The foot of a 26 kg running robot needs something between its metal plate and the asphalt. From the crossing of the ankle's axes, the plate's flat underside is 44 mm down and the ground 50 mm down. The plate is 3.5 mm thick, 56 mm wide with round ends, and reaches 126 mm ahead and 46 mm behind. A soft shoe upper comes down round it to 42 mm below the ankle, with an outline 70 mm wide that reaches 138 mm ahead and 58 mm behind. Each landing puts about 630 N on one foot, first on the heel or the middle and last on the toe, on dry and dusty roads. Left and right feet are alike, which makes 6,000 a year.

Grip and cushioning both point to rubber, and natural rubber stands abrasion and repeated squeezing well. It is moulded in one piece, 196 mm long, 70 wide and 8 thick.

A recess about 2 mm deep takes the lower part of the metal plate, with 0.45 mm of room all round. It locates the plate for bonding, and its rim catches the plate if the bond shears. Under the middle of the plate 5.9 mm of rubber remain to soften the landing. The underside is rounded from side to side as well, which leaves about 4 mm under the plate's edges at the ball of the foot and 5 at the heel. The rim outside the recess gives the shoe upper its landing.

Toe and heel are domed: the underside curves up over the last 26 mm in front and 22 behind, so the foot rolls off instead of catching an edge. Eleven grooves run across the tread at 14 mm spacing, 1.3 mm deep, to give dust somewhere to go. With a symmetrical outline one mould serves both feet.

CAD program (build123d, mm):

```python
"""Sole."""

import math
from bisect import bisect
from itertools import accumulate
from typing import NamedTuple
from build123d import *

CUT = Mode.SUBTRACT
FRONT = -1
Y = Vector(0, 1, 0)
Z = Vector(0, 0, 1)


def sin(degrees):
    return math.sin(math.radians(degrees))


def cos(degrees):
    return math.cos(math.radians(degrees))


def tan(degrees):
    return math.tan(math.radians(degrees))


def polar(radius, angle):
    return radius * cos(angle), radius * sin(angle)


SOLE_Z = -50
COVER_DRAFT, END_DRAFT = 1.5, 0.8
UPRIGHT = Plane((0, 0, 0), x_dir=(0, 0, 1), z_dir=(0, 1, 0))  # rows: z, x from, x to, y from, y to
LENGTHWISE = Plane((0, 0, 0), x_dir=(0, 1, 0), z_dir=(0, 0, 1))  # rows: y, -x from, -x to, z from, z to


class Skin(NamedTuple):
    """A sculpted body. A row is (along, width from, width to, depth from, depth to, fullness, widest line); fullness 2 is an ellipse, 6 nearly square.
    An end is (length, kind): a "dome", a "barrel" about the width, an "arch" about the depth, or "flat" with a round edge; without one it is open."""
    rows: tuple
    start: tuple = None
    end: tuple = None
    at: Plane = UPRIGHT
    draft: float = COVER_DRAFT
    sections: int = 20


SHOE = Skin(((-138, -33, 33, -50, -21, 2.8, -42), (-90, -35, 35, -50, -16, 2.8, -42), (-45, -33, 33, -50, 0, 3, -42), (0, -32, 32, -50, -3, 4, -42),
             (58, -31, 31, -50, -2, 4, -42)), start=(26, "dome"), end=(22, "dome"), at=LENGTHWISE, sections=26)


def half_section(x, y0, y1, high, fullness, mid, slope):
    """Half an outline, from the widest line over the crown and back, leaning in by the draft."""
    y, half = (y0 + y1) / 2, (y1 - y0) / 2
    lean = min(slope * abs(high), 0.6 * half)
    rises = [sin(a) ** (2 / fullness) if 0 < a < 180 else 0 for a in range(181)]
    fine = [(y + (half - lean * r) * math.copysign(abs(cos(a)) ** (2 / fullness), cos(a)), mid + high * r) for a, r in enumerate(rises)]
    run = [0, *accumulate(map(math.dist, fine, fine[1:]))]
    spots = [(bisect(run, run[-1] * k / 12) - 1, run[-1] * k / 12) for k in range(1, 12)]
    between = [[p + (q - p) * (s - run[i]) / (run[i + 1] - run[i]) for p, q in zip(fine[i], fine[i + 1])] for i, s in spots]
    ways = [Vector(0, -lean, way * high).normalized() * (run[-1] / 12) for way in (1, -1)]
    return Edge.make_spline([Vector(x, *p) for p in (fine[0], *between, fine[-1])], ways, parameters=list(range(13)), scale=False)


def outline_at(row, slope, half):
    x, y0, y1, z0, z1, below, above, mid = row
    arcs = [half_section(x, y0, y1, z - mid, n, mid, slope) for way, z, n in ((1, z1, above), (-1, z0, below)) if half != -way]
    return Wire(arcs + [Edge.make_line((x, y0, mid), (x, y1, mid))] * abs(half))


def closing(row, length, kind):
    """The rows of a closed end."""
    x, y0, y1, z0, z1, below, above, mid = row
    y, rows = (y0 + y1) / 2, []
    for f in (0.12, 0.2, 0.3, 0.4, 0.5, 0.6, 0.7, 0.8, 0.87, 0.93, 0.97, 0.99, 1):
        fy, fz = {"dome": (f, f), "barrel": (1, f), "arch": (f, 1 - (1 - f) ** 4 * 1.3), "flat": (1, 1)}[kind]
        edge = abs(length) * (1 - f) * (kind == "flat")
        rows.append((x + length * (1 - math.sqrt(1 - f * f)), y + (y0 - y) * fy + edge, y + (y1 - y) * fy - edge,
                     mid + (z0 - mid) * fz + edge, mid + (z1 - mid) * fz - edge, below, above, mid))
    return rows


def evenly(rows, count):
    """Rows at even steps, on curves that pass through the given ones and never overshoot them."""
    steps = [math.hypot(b[0] - a[0], max(abs(v - u) for u, v in zip(a[1:5], b[1:5]))) for a, b in zip(rows, rows[1:])]
    rates = [[(v - u) / h for u, v in zip(a, b)] for a, b, h in zip(rows, rows[1:], steps)]
    slopes = [rates[0], *([2 * p * q / (p + q) if p * q > 0 else 0 for p, q in zip(a, b)] for a, b in zip(rates, rates[1:])), rates[-1]]
    out = []
    for i in range(count):
        s, k = i * sum(steps) / (count - 1), 0
        while k < len(steps) - 1 and s > steps[k]:
            s, k = s - steps[k], k + 1
        t, h = s / steps[k], steps[k]
        out.append([(1 + 2 * t) * (1 - t) ** 2 * a + t * (1 - t) ** 2 * h * p + t * t * (3 - 2 * t) * b + t * t * (t - 1) * h * q
                    for a, b, p, q in zip(rows[k], rows[k + 1], slopes[k], slopes[k + 1])])
    return out


def laid(skin, wall=0):
    """All sections of a skin, or of the room inside that wall, which runs 1 past an open end."""
    rows = [(*r[:5], *(r[5] if isinstance(r[5], tuple) else (r[5], r[5])), r[6]) for r in skin.rows]
    near = [(rows[max(k - 1, 0)], rows[min(k + 1, len(rows) - 1)]) for k in range(len(rows))]
    rows = [(r[0], *(r[i] - (-1) ** i * wall * math.hypot(1, (b[i] - a[i]) / (b[0] - a[0])) for i in range(1, 5)), *r[5:]) for r, (a, b) in zip(rows, near)]
    for way, end in ((1, skin.start), (-1, skin.end)):
        first, *rest = rows[::way]
        first = (first[0] + way * (wall if end else -bool(wall)), *first[1:])
        rows = ((closing(first, way * (end[0] - wall), end[1]) if end else [first]) + rest)[::way]
    return evenly(rows, skin.sections)


def body(skin, half=0, wall=0):
    """The skin as a solid, or the room inside a wall. half: only what lies on that side of the widest line; a room reaches past it."""
    rows = [(*r[:7], r[7] - half * wall / 2) for r in laid(skin, wall)]
    near = [(rows[max(k - 1, 0)], rows[min(k + 1, len(rows) - 1)]) for k in range(len(rows))]
    steep = [min(math.hypot(1, max(abs(b[1] - a[1]), abs(b[2] - a[2])) / (b[0] - a[0])), 4) for a, b in near]
    lean = half * END_DRAFT * ("flat" in (skin.end or ()))
    return Solid.make_loft([skin.at * outline_at(row, tan(skin.draft) * k, half).rotate(Axis((row[0], 0, row[7]), Y), lean * (1 - 2 * i / (len(rows) - 1)))
                            for i, (row, k) in enumerate(zip(rows, steep))])


EDGE_DRAFT = 2


def belt(circles):
    """The face inside a belt that runs anticlockwise round circles (x, y, radius)."""
    circles = list(circles)
    if sum(a[0] * b[1] - a[1] * b[0] for a, b in zip(circles, circles[1:] + circles[:1])) < 0:
        circles.reverse()
    if len(circles) == 1:
        return Pos(*circles[0][:2]) * Face(Wire.make_circle(circles[0][2]))
    runs, edges = [], []
    for (x0, y0, r0), (x1, y1, r1) in zip(circles, circles[1:] + circles[:1]):
        angle = math.degrees(math.atan2(y1 - y0, x1 - x0) - math.acos((r0 - r1) / math.hypot(x1 - x0, y1 - y0)))
        runs.append((Vector(x0, y0) + Vector(polar(r0, angle)), Vector(x1, y1) + Vector(polar(r1, angle)), angle))
    for (x, y, r), before, after in zip(circles, runs[-1:] + runs, runs):
        if r:
            edges.append(Edge.make_three_point_arc(before[1], Vector(x, y) + Vector(polar(r, before[2] + (after[2] - before[2]) % 360 / 2)), after[0]))
        edges.append(Edge.make_line(*after[:2]))
    return Face(Wire(edges))


def both(*circles):
    """The circles, then their mirror images on the way back."""
    return [*circles, *((-x, y, r) for x, y, r in circles[::-1] if x)]


def flat(plane, circles, thickness, draft=EDGE_DRAFT):
    """A plate that lies on the plane and narrows away from it."""
    with BuildPart() as plate:
        extrude(belt(circles), amount=abs(thickness), taper=draft)
    return plane * (plate.part if thickness > 0 else plate.part.mirror(Plane.XY))


FOOT_Z = (-44, -40.5)
FOOT_OUTLINE = both((0, 22, 24), (6, -88, 22), (0, -104, 22))
SEAM = 0.1  # the shoe upper starts so far above the skin's widest line, and the sole is raised to meet it

with BuildPart() as sole:
    add(Pos(0, 0, SEAM) * body(SHOE, FRONT))
    add(flat(Plane(Z * FOOT_Z[1]), [(x, y, r + 0.45) for x, y, r in FOOT_OUTLINE], FOOT_Z[0] - FOOT_Z[1]), mode=CUT)
    with BuildSketch(Plane.YZ):  # tread
        with Locations(*((y, SOLE_Z) for y in range(-110, 40, 14))):
            Circle(1.4)
    extrude(amount=22, both=True, mode=CUT)

result = sole.part
```
